Wherever two M4 screws end behind thin sheet in our launcher robot, something has to take their threads without a spanner. Eight places per robot, so 16,000 a year.

The screws stand 16 mm apart and come through 1.5 or 2 mm sheet. In most places a 4 mm pin or shaft stands midway between them. In most places the part lies inside the end of a channel 27 mm wide. The web is 4.5 mm from the screw line on one side, the open edge 4 mm on the other, and the bends have 1.5 mm inside radius. Each screw may pull with 90 N.

One copy sits under the striker's carriage. There its long side runs into a rubber buffer at every shot, with a mean force of about 60 N. The part must stay in place while the channel is handled loose.

Sheet of 1.5 mm holds only two turns of an M4 thread. A 4 mm thick bar holds nearly six, and two loose nuts become one piece that can't turn.

6061-T6 bar is sawn to 25 mm, drilled and tapped at 16 mm centres, then anodised. The bar is 8 mm wide: flush with the channel's open edge and 0.5 mm clear of the web. That leaves 2 mm of metal beside each thread. Rounded edges of 1.2 mm keep it off the bends and give the buffer no sharp corner.

The middle hole is 4.0 mm. A spring pin driven through it and the flange holds the plate while the channel is loose, and the same hole lets a shaft pass.

CAD program (build123d, mm):

```python
"""Nut plate. Takes two screws behind thin sheet. In a channel's end flange, a spring pin in its middle hole keeps it there."""

from build123d import *

GRID = 8
M4 = 4
NUT_PLATE_L, NUT_PLATE_W, NUT_PLATE_T, NUT_PLATE_R = 25, 8, 4, 1.2
BORE = 4

with BuildPart() as part:
    with BuildSketch(Plane.YZ):
        RectangleRounded(NUT_PLATE_W, NUT_PLATE_T, NUT_PLATE_R, align=(Align.CENTER, Align.MIN))
    extrude(amount=NUT_PLATE_L / 2, both=True)
    Hole(BORE / 2)
    with GridLocations(2 * GRID, 0, 2, 1):
        Hole(M4 / 2)  # tapped

result = part.part
```
